An emergency stop button on a vehicle's side must be easy to hit by hand, yet not be knocked by passing racks. This piece sets it back into the side panel.
- Button: 22 mm type for a 22.3 mm hole. The head is 40 mm across and stands 22 mm above its mounting face.
- Bumpers at both ends of the vehicle stand 18 mm out from the panel. The button must stay at least 5 mm inside that line.
- Fingers need about 10 mm of room all round the head.
- The panel is 1.52 mm steel with a round opening of 67.4 mm. Its cut edge must be covered.
- It has to withstand a hard slap on the button.
- 600 a year, with no press tooling.

The button stands 22 mm tall and may show no more than 13 mm. A cup 12 mm deep leaves 10 mm above its rim. With the rim's own thickness the button ends 11.2 mm outside the panel, 6.8 mm inside the bumper line.

The shape is round and shallow, so it is spun from 1.21 mm DC01 over a mandrel. That tool is cheap enough for 600 a year.

The inside is 62 mm wide at the mouth and 60 mm at the floor, which gives fingers 10 to 11 mm round the head. The slight taper lets the cup leave the mandrel, and the 3 mm radii let the sheet flow round its corners.

A flat rim, 78 mm across, covers the panel's edge and overlaps it by 5 mm. It is bonded there, and a slap on the button presses the rim against the panel.

CAD program (CadQuery, mm):

```python
"""Stop cup."""

import cadquery as cq

T_CUP = 1.21
CUP_D = 62
CUP_DEPTH = 12
CUP_RIM_D = 78
CUP_R = 3
SWITCH_HOLE = 22.3


def outline(corners):
    """A sketch through corners (x, y) or (x, y, radius)."""
    points = [c[:2] for c in corners]
    flat = cq.Sketch().polygon(points + points[:1])
    for x, y, radius in (c for c in corners if len(c) == 3):
        flat = flat.reset().vertices(cq.selectors.NearestToPointSelector((x, y, 0))).fillet(radius)
    return flat.reset()


r, t, top = CUP_D / 2, T_CUP, CUP_DEPTH
profile = outline([(SWITCH_HOLE / 2, 0), (r - 1, 0, CUP_R), (r, top, CUP_R), (CUP_RIM_D / 2, top), (CUP_RIM_D / 2, top - t),
                   (r + t - 0.05, top - t, CUP_R - t), (r - 1 + t - 0.05, -t, CUP_R + t), (SWITCH_HOLE / 2, -t)])
cup = cq.Workplane("XZ").placeSketch(profile).revolve(360, (0, 0, 0), (0, 1, 0))

result = cup
```
